A standard servo tilts a camera at the end of a flat bar, and this part joins servo and bar. Datum is the servo's output axis, x forwards. The bar is 15 mm high with its centre line 19 mm below the datum, and has two M4 clearance holes at x = −73 and −58 mm. The servo's case is 40 x 20 mm, its middle 10 mm behind the output; its tabs have four holes for M3 screws at x = −34 and 14, 5 mm above and below the axis. On the output's side the tabs' faces are flush with the bar's. If the camera jams, the servo stalls at 1.9 N m. One is needed a year.

The servo's tabs and the bar are flush, so a flat plate joins them without a bend. It is laser cut from 3 mm aluminium 5052-H32. The servo sits in an opening of 40.6 x 20.6 mm, 0.3 mm clear all round, and is held by its tabs.

The four tab holes are tapped M3 in the plate. Three millimetres gives six turns of thread, enough for a servo, and saves nuts that would be hard to hold behind it.

From the frame round the servo, a tongue as high as the bar runs back below the case to the two M4 holes. At stall, 1.9 N m on the tongue's section through a hole, 109 mm³, makes 17 MPa. The bolts, 15 mm apart, then see about 127 N each. The lower front corner is cut off at a slant, as nothing needs the metal there.

The part in build123d (millimetres):

```python
"""Servo plate. Its origin is on the tilt axis."""

from build123d import *

CLEAR = {3: 3.4, 4: 4.5, 5: 5.5, 6: 6.6}
SERVO, SERVO_HOLES = (40, 20), [(x, y) for x in (-34, 14) for y in (-5, 5)]  # standard size; holes from the output
SERVO_SHIFT = -10
BOOM_Z = 1149
BOOM_H = 15
TILT_X, TILT_Z, HEAD_BOLTS, HEAD_T = 345, 1168, (272, 287), 3


def holes(d, places):
    """Through holes along z."""
    with Locations(*places):
        Hole(d / 2)


def rounded(corners, r):
    with BuildSketch() as outline:
        Polygon(*corners, align=None)
        fillet(outline.vertices(), r)
    return outline.sketch if outline.sketch.faces()[0].normal_at().Z > 0 else rounded(corners[::-1], r)


low, high, back = BOOM_Z - TILT_Z - BOOM_H / 2, BOOM_Z - TILT_Z + BOOM_H / 2, HEAD_BOLTS[0] - TILT_X - 7
with BuildPart() as part:
    with BuildSketch():
        add(rounded([(back, low), (0, low), (20, high), (20, 15), (-42, 15), (-42, high), (back, high)], 2))
        with Locations((SERVO_SHIFT, 0)):
            Rectangle(SERVO[0] + 0.6, SERVO[1] + 0.6, mode=Mode.SUBTRACT)
    extrude(amount=HEAD_T)
    holes(3, SERVO_HOLES)
    holes(CLEAR[4], [(x - TILT_X, BOOM_Z - TILT_Z) for x in HEAD_BOLTS])

result = part.part
```
